- This is the removable right wing end, seen from ahead, of a 5 kg drone, and it carries an aileron and its servo.
- All places from the inboard end, leading edge and flat underside (x, y, z in mm). Length 689.
- Section: chord 300; top through (0, 12), (7, 25), (30, 37), (60, 43), (90, 45), (150, 40), (210, 28), then straight to 3 at the rear; underside flat from y 20.
- A spar 18 in diameter enters at y 80, z 20, and ends at x 577. A pin 14 in diameter enters at y 200, z 13, and ends at x 127. The panel is lowered onto both.
- Aileron: 344 long, flush with the tip, hinged at y 230 along the top surface.
- Servo in its frame: x 473 to 533, y 109 to 177, up to z 13. Its cable comes from the inboard end at y 107, z 14.
- Lift: 43 N, spread evenly.
- Needed: ten a year, as light as possible.

Lift of 43 N is carried by the spar, so the foam only has to hold the shape and reach the spar often. Routed rigid foam with twelve cells does this: 5 mm webs stand every 57 mm, under a roof of about 5 mm at the crown.

The cells stop at y 216. That leaves 14 mm of solid foam ahead of the hinge line, for the aileron's hinge to hold on.

The channels open downward, so that the panel can be lowered onto its tubes. The spar's runs to x 601 and the pin's to x 145, each ending inside a cell, past the end of its tube. The last two webs stay whole.

The servo's frame straddles the web at x 513. That web is notched 16 mm high from y 107 to 182, which clears the frame and the 13 mm high servo.

The aileron's recess is 347 mm long, which leaves 3 mm at its inboard end, with a 3 mm corner radius. A 3 mm rebate underneath takes the closing skin.

The model, in CadQuery:

```python
"""Right outer panel."""

import math
import cadquery as cq

TUBE_WALL = 1
PLAY = 0.2
CHORD, TRAILING_EDGE = 300, 3
WING_TOP = [(0, 12), (7, 25), (30, 37), (60, 43), (90, 45), (150, 40), (210, 28)]  # after NACA 4415, straight behind the last point
CHIN = 20  # where the round nose meets the underside
CEILING = [(30, 31), (86, 40), (250, 9)]  # front, crown, rear: a solid core for the whole wing, of the shop's foam, would weigh 2.9 kg, about 1 kg of it in this panel, so it is celled under a 5 mm roof
CELL, WEB, CELL_R = 52, 5, 6
CELL_PITCH = CELL + WEB
LONG = 12
OUTER_CELL_TO = 216
SKIN, SKIN_FROM, SKIN_LAP = 3, 23, 8
MAIN_SPAR, REAR_SPAR, LEAD_WAY = (80, 20, 20), (200, 13, 16), (107, 14, 12)  # y, z, d
OUTER_SPAR, INCIDENCE_PIN = ((y, z, d - 2 * TUBE_WALL) for y, z, d in (MAIN_SPAR, REAR_SPAR))  # they plug into the ends of the two spars
OUTER_WAYS = (OUTER_SPAR, INCIDENCE_PIN, LEAD_WAY)
SERVO_WEB, SERVO_GAP = 3, (182, 16)  # the web, counted from the tip, that is notched for the servo; rear edge and height of the notch
HINGE_Y = 230
AILERON, AILERON_GAP, NOTCH_R = 344, 3, 3
TOP_SLOPE = (TRAILING_EDGE - WING_TOP[-1][1]) / (CHORD - WING_TOP[-1][0])


def panel_length(cells):
    return cells * CELL_PITCH + WEB


def wing_section():
    nose = WING_TOP[0]
    outline = (
        cq.Workplane("XY")
        .spline(WING_TOP, tangents=[(0, 1), cq.Vector(1, TOP_SLOPE).normalized()], scale=False)
        .lineTo(CHORD, TRAILING_EDGE)
        .lineTo(CHORD, 0)
        .lineTo(CHIN, 0)
        .bezier([(CHIN, 0), (CHIN / 2, 0), (0, nose[1] / 2), nose])
        .close()
    )
    return cq.Sketch().face(outline.val()).clean()


def ceiling_point(y):
    """Point of the ceiling at y; its two arcs meet level at the crown."""
    front, crown, rear = CEILING
    end = front if y < crown[0] else rear
    run, drop = end[0] - crown[0], crown[1] - end[1]
    radius = (run**2 + drop**2) / (2 * drop)
    return y, crown[1] - radius + math.sqrt(radius**2 - (y - crown[0]) ** 2)


def wing_cell(rear):
    front, crown = CEILING[:2]
    return (
        cq.Workplane("YZ")
        .moveTo(front[0], 0)
        .lineTo(*front)
        .threePointArc(ceiling_point((front[0] + crown[0]) / 2), crown)
        .threePointArc(ceiling_point((crown[0] + rear) / 2), ceiling_point(rear))
        .lineTo(rear, 0)
        .close()
        .extrude(CELL)
        .edges()
        .filter(lambda e: 1 < e.Center().z < crown[1] - 0.01)
        .fillet(CELL_R)
    )


cells = LONG
length = panel_length(cells)

panel = cq.Workplane("YZ").placeSketch(wing_section()).extrude(length)

# rebate for the skin
rebate = cq.Workplane("XY").box(length, OUTER_CELL_TO + SKIN_LAP - SKIN_FROM, SKIN, centered=False)
panel = panel.cut(rebate.translate((0, SKIN_FROM, 0)))

cell = wing_cell(OUTER_CELL_TO)
for k in range(cells):
    panel = panel.cut(cell.translate((WEB + k * CELL_PITCH, 0, 0)))

# for the spars and the servo lead; each way stops in a cell
for (y, z, d), k in zip(OUTER_WAYS, (cells - 2, 2, cells - 2)):
    way = (
        cq.Workplane("YZ")
        .center(y, 0)
        .slot2D(2 * z + d + PLAY, d + PLAY, 90)
        .extrude(panel_length(k) + CELL / 2)
    )
    panel = panel.cut(way)

lead_y = LEAD_WAY[0]
servo_notch = cq.Workplane("XY").box(WEB, SERVO_GAP[0] - lead_y, SERVO_GAP[1], centered=False)
panel = panel.cut(servo_notch.translate(((cells - SERVO_WEB) * CELL_PITCH, lead_y, 0)))

# room for the aileron
notch = AILERON + AILERON_GAP
aileron_room = (
    cq.Workplane("XY")
    .center(length, CHORD)
    .rect(2 * notch, 2 * (CHORD - HINGE_Y))
    .extrude(CHORD)
    .edges("|Z")
    .fillet(NOTCH_R)
)
panel = panel.cut(aileron_room)

result = panel
```
